Needed: the shell behind an operator panel on an outdoor machine, 200 a year. Depths are from the back plate it is welded to, heights from the handle's hinge.

The back plate is 244 mm wide, from 212 to 500 mm. Two flat side plates, 1.5 mm thick, close the ends flush with it. In front comes a fascia whose back face lies 45.5 mm out. From about 250 mm height down it slopes back at 49 degrees. It is held by six M4 screws: 110 mm either side of centre at 260 and 488 mm, and 92 mm either side on the slope, 20 mm below the bend. A foam strip, 6 mm wide and 5 mm thick, must be squeezed behind it.

Through the fascia come a screen body, 180 × 112 mm at 348 mm, its screws 90 mm out; controls with 30 mm nuts at 457 mm, up to 78 mm out; and a small button at 268 mm, 72 mm out. All must come off with the fascia.

The fascia carries the screen and these controls, so the shell only has to give it a stiff, tight seat. One strip of 1.5 mm DC01, laser cut and folded twice, makes slope, face and top. It is 241 mm wide and fits between the side plates. The seams are welded tight, and it is coated with the column.

The face's outside lies 42 mm from the back plate. That leaves 3.5 mm to the fascia, which squeezes the 5 mm foam by 30%.

A single window, 200 × 220 mm, lets the screen, controls and button through together, so the fascia lifts off fully wired. A strip of 20.5 mm remains at each side, enough for the foam round the window and the screws outside it. The fascia's own screw holes therefore lie outside the seal.

The sheet is too thin to tap. Six 7.1 mm holes take pressed-in M4 spacers. Their threads open into the box outside the seal, so the screws go in with thread locker, which keeps the water out there.

CAD program (build123d, mm):

```python
"""Panel box. Chin, face and top; the two sides and the base are welded to it all round.

z is the height above the handle's hinge, and the front is -y. The back plate's front face lies at y = -30.
"""

from math import atan2, degrees, radians, sin, tan
from build123d import *

UP = (0, 0, 1)
DOWN = (0, 0, -1)
RIGHT = (1, 0, 0)
BACK = (0, 1, 0)
FRONT = (0, -1, 0)


def grid(xs, ys):
    return [(x, y) for y in ys for x in xs]


def pair(half, middle=0):
    return (middle - half, middle + half)


COLUMN_DEEP = 28
PANEL_W, PANEL_DEEP, PANEL_Z, PANEL_CHIN, PANEL_T, PANEL_BASE_T = 244, 44, (215, 500), 35, 1.5, 2
FASCIA_HOLES = grid(pair(110), (260, 488))
CHIN_HOLES = grid(pair(92), (-20,))


def wire_through(corners, closed=True):
    """Lines through (point, size) corners, rounded where size is positive and chamfered where it is negative."""
    runs = []
    for k, (p, size) in enumerate(corners):
        if not size:
            runs.append([p])
            continue
        a, b = (corners[k - 1][0] - p).normalized(), (corners[(k + 1) % len(corners)][0] - p).normalized()
        half = radians(a.get_angle(b)) / 2
        back = size / tan(half) if size > 0 else -size
        middle = [p + (a + b).normalized() * (size / sin(half) - size)] if size > 0 else []
        runs.append([p + a * back, *middle, p + b * back])
    edges = []
    for k, run in enumerate(runs):
        if len(run) > 1:
            edges.append(Edge.make_three_point_arc(*run) if len(run) == 3 else Edge.make_line(*run))
        following = runs[(k + 1) % len(runs)][0]
        if (closed or k + 1 < len(runs)) and (following - run[-1]).length > 1e-6:
            edges.append(Edge.make_line(run[-1], following))
    return Wire(edges)


def outline(corners, plane=Plane.XY):
    """A face on that plane, looking along its normal."""
    face = Face(wire_through([(plane.from_local_coords((c[0], c[1])), c[2] if len(c) > 2 else 0) for c in corners]))
    return face if face.normal_at().dot(plane.z_dir) > 0 else -face


def oblong(w, h, r=0, middle=(0, 0)):
    (x0, x1), (y0, y1) = pair(w / 2, middle[0]), pair(h / 2, middle[1])
    return [(x0, y0, r), (x1, y0, r), (x1, y1, r), (x0, y1, r)]


def rod(start, way, d, length):
    return Solid.make_cylinder(d / 2, length, Plane(start, z_dir=way))


def place(point, way=UP, x=None):
    return Location(Plane(point, x_dir=x or (BACK if abs(Vector(way).X) > 0.9 else Vector(BACK).cross(Vector(way)) if abs(Vector(way).Y) < 0.9 else RIGHT), z_dir=way))


def folded(flats, t, r, out):
    """Sheet through flat polygons (x, y, z[, corner radius]), each sharing an edge with an earlier one. It is t thick toward out on the first, and r is the inside radius."""
    flats = [[(Vector(c[:3]), c[3] if len(c) > 3 else 0) for c in flat] for flat in flats]
    middles = [sum((p for p, _ in flat), Vector()) / len(flat) for flat in flats]
    normal = (flats[0][0][0] - middles[0]).cross(flats[0][1][0] - middles[0]).normalized()
    normals, bends, kept = [normal if normal.dot(Vector(out)) > 0 else -normal], [], list(flats)

    def trimmed(flat, point, way):
        result = []
        for (p, size), (q, _) in zip(flat, flat[1:] + flat[:1]):
            a, b = (p - point).dot(way), (q - point).dot(way)
            result += [(p, size)] * (a > -1e-6) + ([(p + (q - p) * (a / (a - b)), 0)] if a * b < -1e-9 else [])
        return result

    for k, flat in enumerate(flats[1:], 1):
        j, shared = next((j, s) for j in range(k) if len(s := [p for p, _ in flat if any((p - q).length < 1e-6 for q, _ in flats[j])]) == 2)
        along = (shared[1] - shared[0]).normalized()
        back, onward = ((v - along * v.dot(along)).normalized() for v in (middles[j] - shared[0], middles[k] - shared[0]))
        axis, angle = onward.cross(back).normalized(), 180 - back.get_angle(onward)
        normals.append(normals[j].rotate(Axis((0, 0, 0), axis), angle))
        radius = r + t if onward.dot(normals[j]) > 0 else -r
        setback = abs(radius) * tan(radians(angle) / 2)
        starts = shared[0] + back * setback, shared[0] + onward * setback
        kept[j], kept[k] = trimmed(kept[j], starts[0], back), trimmed(kept[k], starts[1], onward)
        bends.append((j, k, starts, (back, onward), along, Axis(starts[0] + normals[j] * radius, axis), angle))
    solids = [Solid.extrude(Face(wire_through(flat)), n * t) for flat, n in zip(kept, normals)]
    for j, k, starts, ways, along, axis, angle in bends:
        spans = [[(p - s).dot(along) for p, _ in kept[i] if abs((p - s).dot(w)) < 1e-4] for i, s, w in zip((j, k), starts, ways)]
        a, b = starts[0] + along * max(map(min, spans)), starts[0] + along * min(map(max, spans))
        solids.append(Solid.revolve(Face(Wire.make_polygon([a, b, b + normals[j] * t, a + normals[j] * t])), angle, axis))
    return solids[0].fuse(*solids[1:], tol=1e-4).clean()


def channel(path, xs, t, r, out, corner=0):
    """A strip between two x, folded along a path of (y, z)."""
    ends = lambda k: corner if k in (0, len(path) - 1) else 0
    return folded([[(xs[0], *path[k], ends(k)), (xs[1], *path[k], ends(k)), (xs[1], *path[k + 1], ends(k + 1)), (xs[0], *path[k + 1], ends(k + 1))] for k in range(len(path) - 1)], t, r, out)


STANDOFF_D = {4: 7.1, 6: 8.7}
PANEL_WINDOW = oblong(200, 220, 3, (0, 369))
PANEL_FACE, PANEL_BACK, PANEL_INNER = PANEL_T - COLUMN_DEEP - PANEL_DEEP, -COLUMN_DEEP - PANEL_BASE_T, PANEL_W / 2 - PANEL_T
PANEL_PATH = [(PANEL_BACK, PANEL_Z[0]), (PANEL_FACE, PANEL_Z[0] + PANEL_CHIN), (PANEL_FACE, PANEL_Z[1] - PANEL_T), (PANEL_BACK, PANEL_Z[1] - PANEL_T)]  # inside the box
CHIN_ANGLE = degrees(atan2(PANEL_BACK - PANEL_FACE, PANEL_CHIN))
ON_FACE = place((0, PANEL_FACE, 0), FRONT)  # the box's inner faces, with z outward
ON_CHIN = ON_FACE * Location((0, PANEL_Z[0] + PANEL_CHIN, 0), (CHIN_ANGLE, 0, 0))
FASCIA_SEATS = [ON_FACE * Pos(*p) for p in FASCIA_HOLES] + [ON_CHIN * Pos(*p) for p in CHIN_HOLES]

with BuildPart() as part:
    add(channel(PANEL_PATH, pair(PANEL_INNER), PANEL_T, 1.5, DOWN))
    extrude(outline(PANEL_WINDOW, Plane(ON_FACE)), PANEL_T, mode=Mode.SUBTRACT)
    add([seat * rod((0, 0, -1), UP, STANDOFF_D[4], PANEL_T + 2) for seat in FASCIA_SEATS], mode=Mode.SUBTRACT)

result = part.part
```
